Four of these carry the two jaw shafts of a bag gripper, one at each shaft end, so the yearly need is 2,000.

Take the shaft's axis as datum. The underside of the gripper's plate lies 56 mm above it. Two M8 screws come down through that plate, 48 mm apart, 24 mm to each side of the axis and 10 mm out from the hanger's inner face. The shaft runs in a sealed 6005 bearing, 47 mm outside and 12 mm wide, whose inner side is flush with that face. A moving cylinder mount passes just 1 mm from the same face, so nothing may stand out there. The shaft's end reaches 14 mm in, and the bearing must not be pushed outward.

Shutting the jaws pulls each hanger sideways with 2.8 kN. Bag and press add less than 1 kN downward. The gripper works in dust, is hosed down, and its weight is taken from the robot's payload.

The bearing must be held from one side only, because the inner face has to stay clear. A flat block with a stepped hole does that: a seat of 46.98 mm, 12 mm deep, then a 41 mm hole through the rest. The step holds the bearing's outer ring by 3 mm all round, and the shaft's end has room in the hole.

I laser-cut the blank from 20 mm aluminium 6061-T6 to save payload. Only the top face and the bearing seat are milled, since those two set the shaft's height. With 12 mm for the bearing, 8 mm remain for the step.

The block is 72 mm wide, which leaves 12.5 mm of metal beside the bearing and a broad foot against the plate. The sideways pull bends it with 2.8 kN × 56 mm = 157 N·m, only about 10 MPa at the top. The two M8 threads are 20 mm deep, 2.5 times the screw's diameter, because they are in aluminium. The lower corners are rounded to 20 mm.

The model, in FreeCAD:

```python
"""Bearing hanger. y points up to the plate; z runs outward along the shaft's axis, from the inner face at z = 0."""

import math
import FreeCAD as App
import Part
from FreeCAD import Vector

M8_PITCH, M8_CORE = 1.25, 6.8
JAW_DROP = 56
HANGER_T = 20
HANGER_W = 72
HANGER_PITCH = 48
JAW_BEARING, HANGER_BORE = (25, 47, 12), 46.98  # sealed 6005 in an N7 seat


def seat(d, depth, lead=1):
    """A bore with a lead-in."""
    return [Part.makeCone(d / 2 + lead, d / 2, lead),
            Part.makeCylinder(d / 2, depth - lead, Vector(0, 0, lead))]


def tapped(at, size, pitch, core, thread):
    """A blind hole down from the top edge; it ends in the drill's point."""
    down = Vector(0, -1, 0)
    r = core / 2
    depth = thread + 3 * pitch
    return [Part.makeCylinder(size / 2, thread, at, down),
            Part.makeCylinder(r, depth - thread, at + down * thread, down),
            Part.makeCone(r, 0, r / math.tan(math.radians(59)), at + down * depth, down)]


half = HANGER_W / 2
hanger = Part.makeBox(HANGER_W, half + JAW_DROP, HANGER_T, Vector(-half, -half, 0))
corners = [e for e in hanger.Edges
           if abs(e.CenterOfMass.y + half) < 0.01 and abs(abs(e.CenterOfMass.x) - half) < 0.01]
hanger = hanger.makeFillet(20, corners)

cutters = seat(HANGER_BORE, JAW_BEARING[2], 0.6)
cutters.append(Part.makeCylinder((JAW_BEARING[1] - 6) / 2, HANGER_T - JAW_BEARING[2], Vector(0, 0, JAW_BEARING[2])))
for x in (-HANGER_PITCH / 2, HANGER_PITCH / 2):
    cutters += tapped(Vector(x, JAW_DROP, HANGER_T / 2), 8, M8_PITCH, M8_CORE, 20)

for cutter in cutters:
    hanger = hanger.cut(cutter)

result = hanger.removeSplitter()
Part.show(result)
```
